- Supports a motor's power cable from below where a flat bar clamps its jacket, so that a pull of 100 N does not reach the cores.
- It stands on a circuit board. Datum: the board's top, midway between two M3 screws that are 15.2 mm apart.
- The screws run down through bar, this part and board into the frame.
- Cable: 9 mm round, soft jacket, at right angles to the screws' line, its axis 4.9 above the board.
- The jacket must be squeezed by a sixth of its thickness and no more, however hard the screws are tightened.
- Room: 24 mm wide, 4 ahead of the screws' line and 5.5 behind it.
- Live solder joints are close by. About 100 °C.
- Quantity: 30,000 a year.

Live joints nearby call for an insulator, and the screws' load at 100 °C for a stiff one: PBT with 30% glass, moulded and parted at its foot.

The part is a saddle between two posts. The jacket's 9 mm is to become 7.5, centred 4.9 above the board, so the posts end at 4.9 + 3.75 = 8.65 mm. The bar comes to rest on them, and tighter screws only press on the posts. The groove's floor lies 7.5 below that, and 1.15 mm of plastic remains under the cable.

The groove is 9.2 wide, so the cable drops in with 0.1 a side. Each screw hole is 3.4 mm at the foot and keeps about 1.3 mm of wall toward the groove. The foot is 23.2 × 7.5 mm, which fits the room on all sides.

The model, in CadQuery:

```python
"""Clamp bed. Cradles the jacket; its two posts stop the bar.

The board's top is z = 0, and the cable runs along y. The point midway between the screws is at x = 0, y = 12.2.
"""

import cadquery as cq

MOULD_DRAFT = 1
M3_HOLE = 3.4
BOARD_T = 1.6
CAP_LONG = 41
CAP_GASKET_GAP = 1.2
THICK_CABLE = 9
CABLE_H = 5.3
CLAMP = (23.2, 7.5)
CLAMP_Y = 12.2
CLAMP_SCREW_X = 7.6
CLAMP_GAP = 7.5  # what it leaves of the cable's 9
CLAMP_SLOT = THICK_CABLE + 0.2
BED_H = CAP_GASKET_GAP + CABLE_H + CLAMP_GAP / 2 - BOARD_T
CLAMP_SPOTS = [(side * CLAMP_SCREW_X, CLAMP_Y) for side in (-1, 1)]

outline = cq.Sketch().rect(*CLAMP).vertices().fillet(1)
bed = (
    cq.Workplane("XY", origin=(0, CLAMP_Y, 0))
    .placeSketch(outline)
    .extrude(BED_H, taper=MOULD_DRAFT)
)

middle = BED_H - CLAMP_GAP + CLAMP_SLOT / 2
slot = (
    cq.Workplane("XZ")
    .moveTo(-CLAMP_SLOT / 2, middle + BED_H)
    .lineTo(-CLAMP_SLOT / 2, middle)
    .threePointArc((0, middle - CLAMP_SLOT / 2), (CLAMP_SLOT / 2, middle))
    .lineTo(CLAMP_SLOT / 2, middle + BED_H)
    .close()
    .extrude(-CAP_LONG)
)

clamp_holes = (
    cq.Workplane("XY")
    .pushPoints(CLAMP_SPOTS)
    .circle(M3_HOLE / 2)
    .extrude(BED_H, taper=MOULD_DRAFT / 2)
)

result = bed.cut(slot).cut(clamp_holes)
```
